The last gear of a hobby servo and the shaft that carries the user's horn. Heights run up from the lower bearing's underside, in mm.

- Lower bearing 5 x 8 x 2 at 0 to 2; upper bearing 6 x 10 x 2.5 at 11.4 to 13.9, fitted from above after the gear.
- Driving pinion: 8.0 from the axis, 10 teeth, module 0.4, 20°, shifted +0.4, tip Ø5.1, at 2.5 to 8.3. The ratio is 3:1.
- Above it, on the same axis, turns a Ø9.55 wheel, at 8.3 to 10.6.
- The room is 13.2 wide; its floor is at 2.1.
- Horn: 25-tooth spline, Ø5.9, at 15.9 to 19.6, with an M3 screw.
- A sensor shaft, Ø3 with springy flats 2.4 apart, enters from below to 3.3 and must follow without play.
- Stall 0.45 N·m, with 45 N sideways at the top; ±135° at 100 rpm.
- Quantity: 120,000 yearly.

One piece of free-cutting brass does it all, turned from bar so that both bearing seats are cut in one chucking and run true.

The wheel has 30 teeth, shifted -0.4 to suit the pinion at 8.0 mm. Its 12.5 mm tip circle leaves about 0.35 mm to each wall. At stall a tooth carries 75 N; on its tip, over 5.1 mm of face, that is about 220 MPa at the root, against a yield near 310. Above the wheel the shaft narrows to 5.9 mm, which clears the neighbouring wheel by 0.28 mm.

A 6.4 mm collar stops the upper bearing, which slides on over the 5.9 mm spline. The seats are 0.005 mm under the bores, so no press force goes through the balls. Below the spline a 5.2 mm neck lets the broach run out.

The sensor's hole has flats 2.37 apart, so the springy shaft is always slightly squeezed. A deeper drilled hole takes the broach's chips.

The model, in CadQuery:

```python
"""Output gear. Z runs up from the servo's underside, so the brief's zero, the lower bearing's underside, is at 14.9 here."""

import cadquery as cq
from math import acos, cos, pi, radians, sin, tan

LEAD_IN = 0.3


class Teeth:
    def __init__(self, count, module, shift, tip_d):
        self.count, self.module, self.shift, self.tip_d = count, module, shift, tip_d

    @property
    def root_d(self):
        return self.module * (self.count - 2.5 + 2 * self.shift)


PRESSURE_ANGLE, BACKLASH = 20, 0.015  # off each gear; with the play of bores and bearings the output loses 1.2 degrees
OUTPUT_WHEEL = Teeth(30, 0.4, -0.4, 12.5)
BREAK = 0.1
SPLINE_TEETH, SPLINE_D, SPLINE_ROOT_D, SPLINE_LAND = 25, 5.9, 5.3, 0.16
SPLINE_Z, SPLINE_CHAMFER, SPLINE_FOOT_CHAMFER = (30.8, 34.5), 0.4, 0.25
HORN_THREAD_D, HORN_PITCH, HORN_THREAD_L, HORN_DRILL_L, HORN_SINK_D = 3, 0.5, 6, 8, 3.5
OUTPUT_WHEEL_Z = (17.3, 22.7)
WAIST_D, NECK_D = 5.9, 5.2
COLLAR_D, COLLAR_H = 6.4, 0.5
UPPER_BEARING, UPPER_BEARING_Z = (6, 10, 2.5), 26.3  # MR106: bore, outside, width
LOWER_BEARING, LOWER_BEARING_Z = (5, 8, 2), 14.9  # MR85
JOURNAL_PLAY = 0.005
THRUST_D = 5.7  # shoulder on the lower bearing's inner ring
DRIVE_D, DRIVE_FLATS, DRIVE_DEPTH = 3.2, 2.37, 3.6  # the sensor's split shaft springs against these flats, and is free along them
DRIVE_DRILL_D, DRIVE_DRILL_L = 2.3, 8  # with room for twice the broach's chips


def level(z):
    return cq.Workplane("XY", origin=(0, 0, z))


def polar(r, angle):
    return r * cos(angle), r * sin(angle)


def half_tooth(teeth, r):
    """Half the angle, in radians, that an involute tooth spans at radius r."""
    pressure = radians(PRESSURE_ANGLE)
    pitch_d = teeth.module * teeth.count
    thickness = teeth.module * (pi / 2 + 2 * teeth.shift * tan(pressure)) - BACKLASH
    roll = acos(min(pitch_d / 2 * cos(pressure) / r, 1))
    return thickness / pitch_d + (tan(pressure) - pressure) - (tan(roll) - roll)


def toothed(teeth, tip_d, z):
    """The outline of a spur gear with a tooth on +X."""
    tip, root = tip_d / 2, teeth.root_d / 2
    base = teeth.module * teeth.count / 2 * cos(radians(PRESSURE_ANGLE))
    foot = base if base > root + 0.03 else root
    radii, step = (foot, (foot + tip) / 2, tip), 2 * pi / teeth.count
    outline = level(z).moveTo(*polar(root, -half_tooth(teeth, foot)))
    for turn in (k * step for k in range(teeth.count)):
        up, down = ([polar(r, turn + side * half_tooth(teeth, r)) for r in radii] for side in (-1, 1))
        end, following = (polar(root, a) for a in (turn + half_tooth(teeth, foot), turn + step - half_tooth(teeth, foot)))
        if foot > root:
            outline = outline.lineTo(*up[0])
        outline = (
            outline.threePointArc(up[1], up[2])
            .threePointArc(polar(tip, turn), down[2])
            .threePointArc(down[1], down[0])
        )
        if foot > root:
            outline = outline.lineTo(*end)
        outline = outline.threePointArc(polar(root, turn + step / 2), following)
    return outline.close()


def turned(points):
    """Half a section through (diameter, level) points, revolved about Z."""
    return (
        cq.Workplane("XZ")
        .polyline([(d / 2, z) for d, z in points])
        .close()
        .revolve(360, (0, 0, 0), (0, 1, 0))
    )


def output_profile():
    """The output gear's blank as (diameter, level), from the lower journal up to the spline's tip."""
    journal_d, seat_d = LOWER_BEARING[0] - JOURNAL_PLAY, UPPER_BEARING[0] - JOURNAL_PLAY
    thrust_z, seat_end_z, collar_z = LOWER_BEARING_Z + LOWER_BEARING[2], UPPER_BEARING_Z + UPPER_BEARING[2], UPPER_BEARING_Z - COLLAR_H
    (z0, z1), tip_d = OUTPUT_WHEEL_Z, OUTPUT_WHEEL.tip_d
    return [
        (journal_d - 2 * LEAD_IN, LOWER_BEARING_Z), (journal_d, LOWER_BEARING_Z + LEAD_IN), (journal_d, thrust_z), (THRUST_D, thrust_z), (THRUST_D, z0),
        (tip_d - 2 * BREAK, z0), (tip_d, z0 + BREAK), (tip_d, z1 - BREAK), (tip_d - 2 * BREAK, z1),
        (WAIST_D, z1), (WAIST_D, collar_z), (COLLAR_D, collar_z), (COLLAR_D, UPPER_BEARING_Z),
        (seat_d, UPPER_BEARING_Z), (seat_d, seat_end_z - LEAD_IN), (seat_d - LEAD_IN, seat_end_z), (NECK_D, seat_end_z), (NECK_D, SPLINE_Z[0]),
        (SPLINE_D - 2 * SPLINE_FOOT_CHAMFER, SPLINE_Z[0]), (SPLINE_D, SPLINE_Z[0] + SPLINE_FOOT_CHAMFER),
        (SPLINE_D, SPLINE_Z[1] - SPLINE_CHAMFER), (SPLINE_D - 2 * SPLINE_CHAMFER, SPLINE_Z[1])]


def tooth_gaps(teeth, z0, z1):
    """The ring of tooth gaps that is cut from a gear's blank."""
    ring = level(z0).circle(teeth.tip_d / 2 + 0.5).extrude(z1 - z0)
    return ring.cut(toothed(teeth, teeth.tip_d + 0.02, z0).extrude(z1 - z0))


def spline_gaps(z0, z1):
    """The ring of vee grooves that is cut from the spline's blank."""
    depth, groove_w, root_w = (SPLINE_D - SPLINE_ROOT_D) / 2, pi * SPLINE_D / SPLINE_TEETH - SPLINE_LAND, SPLINE_LAND / 2
    mouth = (1.1 * depth, (root_w + 1.1 * (groove_w - root_w)) / 2)
    groove = (
        cq.Workplane("XY")
        .polyline([(0, -root_w / 2), (mouth[0], -mouth[1]), mouth, (0, root_w / 2)])
        .close()
        .extrude(z1 - z0)
        .val()
    )
    return (
        level(z0)
        .polarArray(SPLINE_ROOT_D / 2, 180 / SPLINE_TEETH, 360, SPLINE_TEETH)
        .eachpoint(lambda loc: groove.moved(loc), True)
    )


def drilled(d, mouth_z, depth):
    """A drilled hole with its point; a negative depth runs downward."""
    point = d / 2 / tan(radians(59)) * (1 if depth > 0 else -1)
    return turned([(0, mouth_z), (d, mouth_z), (d, mouth_z + depth), (0, mouth_z + depth + point)])


def spotted(d, mouth_z, way):
    """A 90 degree countersink that runs up (1) or down (-1) from its mouth."""
    return turned([(0, mouth_z), (d, mouth_z), (0, mouth_z + way * d / 2)])


top_z = SPLINE_Z[1]
drive = (
    level(LOWER_BEARING_Z)
    .circle(DRIVE_D / 2)
    .extrude(DRIVE_DEPTH)
    .intersect(level(LOWER_BEARING_Z).rect(DRIVE_D + 1, DRIVE_FLATS).extrude(DRIVE_DEPTH))
)

result = (
    turned([(0, LOWER_BEARING_Z), *output_profile(), (0, top_z)])
    .cut(tooth_gaps(OUTPUT_WHEEL, *OUTPUT_WHEEL_Z))
    .cut(spline_gaps(*SPLINE_Z))
    .cut(drilled(HORN_THREAD_D - HORN_PITCH, top_z, -HORN_DRILL_L))
    .faces(">Z")
    .workplane(origin=(0, 0, top_z))
    .cskHole(HORN_THREAD_D, HORN_SINK_D, 90, HORN_THREAD_L)
    .cut(drilled(DRIVE_DRILL_D, LOWER_BEARING_Z, DRIVE_DRILL_L))
    .cut(spotted(DRIVE_D + LEAD_IN, LOWER_BEARING_Z, 1))
    .cut(drive)
)
```
